Fitters reach the two wrist motors and their plugs through an opening on top of the robot's fork. It needs a lid that comes off with a hex key.

In forearm coordinates the opening's centre is at x −578, y 0. The opening measures 84 mm along x and 56 mm along y. The machined pad round it is 72 mm wide and 106 mm long in the middle, but only 104.5 mm long at its two long edges. Four M3 threads lie 47 mm from the centre along x and 31 mm across. A 0.5 mm gasket lies on the pad.

Weld spatter and splashes fall straight on it. No part of the arm bears on it, but it rides near the wrist, so weight counts. We build 300 arms a year with one opening each.

A lid with nothing to carry can be a plain plate. I take 2 mm 5052-H32 sheet, laser-cut, tumbled for the fitters' fingers and powder coated. It weighs about 40 g (104 × 72 × 2 mm at 2.7 g/cm³). The same plate in steel would weigh nearly three times as much.

The outline is 104 by 72 mm with 6 mm corners. It stays on the pad even where that is shortest, so no edge overhangs to catch a workpiece. Round the opening it overlaps the gasket by 10 mm at the ends and 8 mm at the sides.

Four 3.4 mm holes sit 5 mm in from the edges. The screws are 94 mm apart along x, which is long for a thin sheet on soft rubber. The splash test has to show that those two edges seal.

CAD program (CadQuery, mm):

```python
"""Bridge cover. x and y are the forearm's; the underside is drawn on z = 0, and lies on the gasket at z = 81.5 in the forearm."""

import cadquery as cq

CLEARANCE = {2: 2.4, 3: 3.4, 4: 4.5, 5: 5.5, 6: 6.6, 8: 9, 10: 11, 12: 13.5}

COVER_THICK = 2

BRIDGE_X = -578

cover = (
    cq.Workplane("XY", origin=(BRIDGE_X, 0, 0))
    .box(104, 72, COVER_THICK, centered=(True, True, False))
    .edges("|Z")
    .fillet(6)
    .faces(">Z")
    .workplane(origin=(BRIDGE_X, 0, 0))
    .rarray(94, 62, 2, 2)
    .hole(CLEARANCE[3])
)

result = cover
```
